The crank's shaft in a fishing reel stands with its foot in the wall of an aluminium case, and a ratchet on the shaft turns just above that wall. A bearing is needed for the foot. Heights are measured down from the ratchet's underside.

- Shaft foot: hardened, ground to 15.94 mm, ending at 2.6 mm.
- Ratchet: hardened steel, 34 mm or more across. It may come down and rub when the shaft floats, but never on the casting.
- The casting has a boss 23 mm across with its face at 0.4 mm; the back of the wall is at 3.7 mm and should stay closed.
- Up to about 650 N sideways, from gear teeth and handle together, at hand-cranking speed.
- Grease, with salt water getting in.
- 30,000 needed each year.

There is under 4 mm of height here and the shaft turns slowly, so a plain bush fits where a rolling bearing for a 16 mm shaft would be tall. The foot bears on about 2.2 mm of its length: 650 / (16 × 2.2) is 18 MPa, which greased phosphor bronze carries at cranking speed.

The bush is 2.7 mm high. Its top stands 0.3 mm above the boss and 0.1 mm under the ratchet, so a floating ratchet lands on bronze. Below it, 0.9 mm of the casting's wall stays closed.

The bore is 16 mm, with 0.06 mm of play on the shaft. Outside it is 19.06 mm and knurled for a 19 mm seat, which leaves 2 mm of boss around it. A short taper at the foot leads it in. It is turned, knurled and bored in one chucking, then tinned, since bare bronze would corrode the aluminium in salt water.

The part in CadQuery (millimetres):

```python
"""Shaft bush. Knurled outside; the ratchet runs on its top.

z = 0 is its foot, 2.8 mm below the ratchet's underside; z runs up to the ratchet.
"""

import cadquery as cq

KNURLED = 0.06
RATCHET_KEY = (16, 12.5)
SHAFT_BUSH = (RATCHET_KEY[0], 19, 2.7)

bore = SHAFT_BUSH[0]
outside = SHAFT_BUSH[1] + KNURLED
height = SHAFT_BUSH[2]

r = outside / 2
result = (
    cq.Workplane("XZ")
    .polyline([(bore / 2, 0), (r - 0.3, 0), (r, 0.4), (r, height), (bore / 2, height)])
    .close()
    .revolve(360, (0, 0, 0), (0, 1, 0))
)
```
